Background: a carriage on a beam is pushed by a ball nut that sits to one side of it along the travel. This part joins the two. The datum is the middle of the nut's seat, on the screw's axis.

- Nut: body 24 in diameter; flange 40, cut to 30 across flats, with four M4 holes on a 32 circle, 30 degrees either side of the upright line.
- Carriage: its underside is 51 above the axis. It has M5 holes at 42 and 68 along the travel.
- A second carriage, at the same height, passes over the nut with its edge up to 15 along.
- A second bracket passes on a parallel screw 32 away.
- The screw's bearing housing, on the motor's side, rises 30 above the axis. At that end of the travel the arm passes over it.
- Bumpers 12 in diameter meet the block at both ends of the travel, 19 above the axis at the housing and 27 at the far end.
- A sensor flag hangs below, on two M3 screws 10 to one side and 5 either way along.
- Peak thrust is 1,090 N, both ways.
- Quantity: 600 a year.

The thrust acts 51 mm below the carriage, and the nut lies ahead of the carriage's screws, so the part is a stiff crank: a block round the nut with an arm out to the carriage. I mill its outline from a 6061-T6 block lying on its side, then bore the 24 mm seat.

It is 30 wide, which leaves 2 mm beside the other bracket. The top over the nut is 3 mm lower than the arm's, so the second carriage passes clear. The arm's underside, 32 above the axis, clears the bearing housing by 2 mm. The arm is 19 thick where it is bolted and 16 at its root. There 1,090 N x 40 mm on a 30 x 16 section gives 34 MPa.

Two M5 threads take the carriage's screws. Tipping loads the worse one with about 1.4 kN, below its preload. The underside lies 20 below the axis and has the flag's M3 threads. The M3 hole nearer the nut's flange begins 8.75 mm from the flange's face, in the way of a lower M4 hole: with 9 mm of thread and the usual three pitches beyond, that one would be 11.1 mm deep and break into it. So the M4 threads are 7 mm long in holes 8.4 mm deep, and the M3 threads 4 mm in holes 5 mm deep, which leaves 0.5 mm between the two. Their screws enter 6.5 and 3.5 mm. With only two pitches beyond the thread, these holes need bottoming taps.

CAD program (FreeCAD, mm):

```python
"""X nut bracket. Holds the nut inboard of its carriage, so that the carriage can run out over the motor.

The origin is the middle of the nut's seat, on the screw's axis. y is up, toward the carriage, and z runs along the screw toward the motor.
"""

import math

import FreeCAD as App
import Part
from FreeCAD import Vector

PX = Vector(1, 0, 0)
PY = Vector(0, 1, 0)
NY = Vector(0, -1, 0)
NZ = Vector(0, 0, -1)


def spots(way, x, y, zs):
    """A row of places on a face that looks toward way."""
    return [(Vector(x, y, z), way) for z in zs]


def below(pattern, depth):
    return [(point - way * depth, way) for point, way in pattern]


PITCH = {2.5: 0.45, 3: 0.5, 4: 0.7, 5: 0.8, 6: 1.0, 8: 1.25}
LEAD_IN = 0.5
SHEET = 1.5
AXIS_H = 39
SCREW = {  # fixed bearing and tail bearing (bore, outside, width), drive end, nut (body, flange, flats, bolt circle, bolt, angle)
    12: dict(fixed=(8, 22, 14), tail=(6, 19, 6), end=6, nut=(24, 40, 30, 32, 4, 30)),
    16: dict(fixed=(12, 28, 16), tail=(10, 26, 8), end=10, nut=(28, 48, 40, 38, 5, 45)),
}
NUT_FLANGE_T = 10
BED_FLOOR_T = 6
FLAG_SCREWS = spots(NY, 10, -20 - SHEET, (-5, 5))
BLOCK_H = 24
PLATE_T = 8
BEAM_D = 72
X_NUT_L = 30
X_AXIS_DOWN = BEAM_D - BED_FLOOR_T - AXIS_H
X_NUT_SCREWS = spots(PY, 0, X_AXIS_DOWN + BLOCK_H + PLATE_T, (42, 68))


def prism(corners, start, end):
    """Extrudes corners (y, z), or (y, z, radius) where they are rounded, along X."""
    points = [Vector(start, c[0], c[1]) for c in corners]
    solid = Part.Face(Part.makePolygon(points + points[:1])).extrude(PX * (end - start))
    for y, z, radius in (c for c in corners if len(c) == 3):
        middle = Vector((start + end) / 2, y, z)
        edges = [e for e in solid.Edges if e.CenterOfMass.distanceToPoint(middle) < 0.001]
        solid = solid.makeFillet(radius, edges)
    return solid


def drill(shape, pattern, diameter, depth):
    return shape.cut([Part.makeCylinder(diameter / 2, depth, point, -way) for point, way in pattern])


def sink(shape, pattern, diameter, size=LEAD_IN):
    return shape.cut([Part.makeCone(diameter / 2 + size, diameter / 2, size, point, -way) for point, way in pattern])


def bore(shape, pattern, diameter, depth):
    """An H7 seat with its lead-in."""
    shape = drill(shape, pattern, diameter, depth)
    return sink(shape, pattern, diameter)


def tap(shape, pattern, thread, depth, runout=3):
    """Blind threads, drilled deeper by runout, in pitches."""
    shape = drill(shape, pattern, thread, depth)
    return drill(shape, pattern, thread - PITCH[thread], depth + runout * PITCH[thread])


def nut_screws(size, z):
    """On the outer face of a ball nut's flange, which is seated at z."""
    circle, angle = SCREW[size]["nut"][3::2]
    angles = [math.radians(a) for a in (90 - angle, 90 + angle, 270 - angle, 270 + angle)]
    return [(Vector(circle / 2 * math.cos(a), circle / 2 * math.sin(a), z - NUT_FLANGE_T), NZ) for a in angles]


def nut_seat(shape, size, length):
    """The bore for a ball nut whose flange looks away from the motor."""
    flange = Vector(0, 0, -length / 2)
    shape = bore(shape, [(flange, NZ)], SCREW[size]["nut"][0], length)
    return tap(shape, below(nut_screws(size, flange.z), NUT_FLANGE_T), SCREW[size]["nut"][4], 7, 2)  # ends short of the flag's hole


top = X_AXIS_DOWN + BLOCK_H
bracket = prism([(-20, -15), (top - 3, -15), (top - 3, 24, 9), (top, 30), (top, 78), (top - 19, 78), (top - 19, 15, 6.5), (-20, 15)], -15, 15)
bracket = nut_seat(bracket, 12, X_NUT_L)
bracket = tap(bracket, below(X_NUT_SCREWS, PLATE_T), 5, 11)
bracket = tap(bracket, below(FLAG_SCREWS, SHEET), 3, 4, 2)

result = bracket
Part.show(result)
```
